The gripping surface of a finger that lifts fresh plastic mouldings. 20 are used a year, plus spares.

- Backing: flat aluminium, 35 × 11 mm, to which the piece is bonded.
- Two screw heads, 6.72 mm in diameter, lie 0.09 mm below the backing's surface, on the centreline 9.5 and 28.5 mm from one end. They must stay reachable with a hex key and must not touch the moulding.
- Press force: up to 32 N on the piece.
- Its share of a moulding in a hard stop: 5.2 N along the surface.
- No marks on the moulding, which may be at 70 °C.
- Greased slideways are nearby.

Grip without marks calls for rubber, and the grease nearby points to nitrile. At 70 °C it is still within its range. With friction of 0.6, 32 N of pressure holds 19 N against the 5.2 N asked.

I keep it at 1 mm. That is enough to hold the moulding clear of the screw heads, while a thin layer shears little under load. The outline matches the backing, 35 × 11 mm, so no rubber overhangs to peel.

Two 7 mm holes sit over the screw heads. A key passes through them, and the backing comes off with its rubber still bonded. They leave 2 mm of rubber at each side and about 308 mm² in contact, so the pressure is 0.1 MPa.

At this number the pieces are laser cut from sheet, with no die to pay for.

CAD program (build123d, mm):

```python
"""Medium facing. The end from which the brief measures the screws is at y = -4, the other at y = 31; the bonded face is at z = 0."""

from build123d import *

HEAD_L = 11
HEAD_H = 62
SLOT_Y = (-18.5, -4)
FACING_T = 1
FACING_HOLE = 7
PADS = {"Long": (-HEAD_H / 2, HEAD_H / 2, (-22, 0, 22)), "Medium": (SLOT_Y[1], HEAD_H / 2, (5.5, 24.5)), "Short": (-HEAD_H / 2, SLOT_Y[0], (-24.5,))}
DOWN = (Align.CENTER, Align.CENTER, Align.MAX)
CUT = Mode.SUBTRACT


def through(d, depth):
    Cylinder(d / 2, depth, align=DOWN, mode=CUT)


def box_between(x, y, z, mode=Mode.ADD):
    with Locations((sum(x) / 2, sum(y) / 2, sum(z) / 2)):
        Box(abs(x[1] - x[0]), abs(y[1] - y[0]), abs(z[1] - z[0]), mode=mode)


def both(size):
    return -size / 2, size / 2


size = "Medium"

low, high, screws = PADS[size]
with BuildPart() as part:
    box_between(both(HEAD_L), (low, high), (0, FACING_T))
    with Locations(*[(0, y, FACING_T) for y in screws]):
        through(FACING_HOLE, FACING_T)

result = part.part
```
